To steer a vehicle's drive wheel, a gearmotor turns a large gear back and forth through this part, which itself runs at up to 38 rpm. The gear has 90 teeth of module 3, 20° pressure angle and 18 mm width, and its axis is parallel to the motor's at 162 mm. It needs up to 270 N m at peak and 120 N m in steady use. The motor's shaft is 20 mm in diameter and 19.5 mm long below a 25 mm shoulder, with a 6 mm key 16 mm long and an M8 thread in its end; the place is open to dust, and 240 pieces a year are required.

The centre distance settles the teeth: 2 x 162 / 3 - 90 = 18. That is just enough for a 20° tooth without undercut, so no profile shift is needed.

At peak, the tooth force is 270 / 0.135 = 2,000 N. Over the gear's 18 mm, the root stress is about 2,000 / (18 x 3 x 0.31) = 120 MPa, which C45 carries without hardening. The blank is turned, its keyway broached and the teeth hobbed; blackening and grease protect them.

I make it 20 mm wide, so it covers the gear by 1 mm on each side and small height errors cost no contact. It is also 0.5 mm longer than the shaft, so a washer under an M8 screw clamps it against the shoulder.

About 10 mm of metal is left between keyway and tooth roots. The teeth are thinned by 0.15 mm, so the pair does not bind.

The part in build123d (millimetres):

```python
"""Steering pinion."""

import math
from build123d import *

STEER_MODULE = 3
PINION_TEETH = 18
BACKLASH = 0.15
KEYS = {35: (10, 8, 5), 30: (8, 7, 4), 25: (8, 7, 4), 20: (6, 6, 3.5), 16: (5, 5, 3)}  # DIN 6885 by shaft: width, height, depth in the shaft
PINION_STEPS, PINION_BORE = [(STEER_MODULE * (PINION_TEETH + 2), 0, 20)], [(20, 0, 20)]
CUT = Mode.SUBTRACT
Z = Vector(0, 0, 1)


def both(size):
    return -size / 2, size / 2


def polar(r, angle):
    return r * math.cos(math.radians(angle)), r * math.sin(math.radians(angle))


def across(axis, span):
    """The sketch plane at one end of a span along that axis; it looks toward the other end."""
    return {"X": Plane.YZ.offset(span[0]), "Y": Plane.XZ.offset(-span[1]), "Z": Plane.XY.offset(span[0])}[axis]


def block(x, y, z, mode=Mode.ADD):
    with Locations((sum(x) / 2, sum(y) / 2, sum(z) / 2)):
        Box(x[1] - x[0], y[1] - y[0], z[1] - z[0], mode=mode)


def revolved(outline, mode=Mode.ADD, at=Plane.XY):
    """An outline of (r, z) about the z axis of that plane."""
    with BuildSketch(Plane(at.origin, at.x_dir, -at.y_dir)) as section:
        Polygon(*outline, align=None)
    revolve(section.sketch, Axis(at.origin, at.z_dir), mode=mode)


def contour(steps, edge=0.5, inside=False):
    """(r, z) along steps of (d, from, to), with a lead-in chamfer on each edge that stands out."""
    way, points = -1 if inside else 1, []
    for k, (d, z0, z1) in enumerate(steps):
        r = d / 2
        before = k == 0 or way * (d - steps[k - 1][0]) > 2 * edge
        after = k == len(steps) - 1 or way * (d - steps[k + 1][0]) > 2 * edge
        points += [(r - way * edge, z0), (r, z0 + edge)] if before and edge else [(r, z0)]
        points += [(r, z1 - edge), (r - way * edge, z1)] if after and edge else [(r, z1)]
    return points


def turned(steps, bore=(), edge=0.5):
    outer = contour(steps, edge)
    revolved([(0, outer[0][1]), *outer, (0, outer[-1][1])])
    if bore:
        inner = contour(bore, edge, inside=True)
        revolved([(0, inner[0][1]), *inner, (0, inner[-1][1])], CUT)


def keyway_top(d):
    _, h, deep = KEYS[d]
    return d / 2 - deep + h + 0.3


def keyway(d, span):
    block((0, keyway_top(d)), both(KEYS[d][0]), span, CUT)


def involute_teeth(module, teeth, span):
    """Cuts the gaps of a 20 degree spur gear; a tooth stands on +x."""
    pitch = module * teeth / 2
    base, root, tip = pitch * math.cos(math.radians(20)), pitch - 1.25 * module, pitch + module
    roll = lambda r: math.tan(math.acos(base / r)) - math.acos(base / r)
    half = lambda r: math.degrees(math.pi / teeth / 2 + BACKLASH / 2 / pitch - roll(pitch) + roll(max(r, base)))
    low = max(root, base)
    flank = [low + (tip - low) * k / 4 for k in range(5)]
    with BuildSketch() as gap:
        with BuildLine():
            for side in (1, -1):
                for arc in (flank[:3], flank[2:]) if root < base else (flank[::2],):
                    ThreePointArc(*[polar(r, side * half(r)) for r in arc])
                if root < base:
                    Line(polar(root, side * half(root)), polar(base, side * half(base)))
            ThreePointArc(polar(root, half(root)), (root, 0), polar(root, -half(root)))
            Polyline(polar(tip, half(tip)), polar(tip + 1, half(tip)), polar(tip + 1, -half(tip)), polar(tip, -half(tip)))
        make_face()
    with BuildSketch(across("Z", span)) as gaps:
        with PolarLocations(0, teeth, 180 / teeth):
            add(gap.sketch)
    extrude(gaps.sketch, amount=span[1] - span[0], dir=Z, mode=CUT)


with BuildPart() as part:
    turned(PINION_STEPS, PINION_BORE)
    involute_teeth(STEER_MODULE, PINION_TEETH, PINION_STEPS[0][1:])
    keyway(20, PINION_STEPS[0][1:])

result = part.part
```
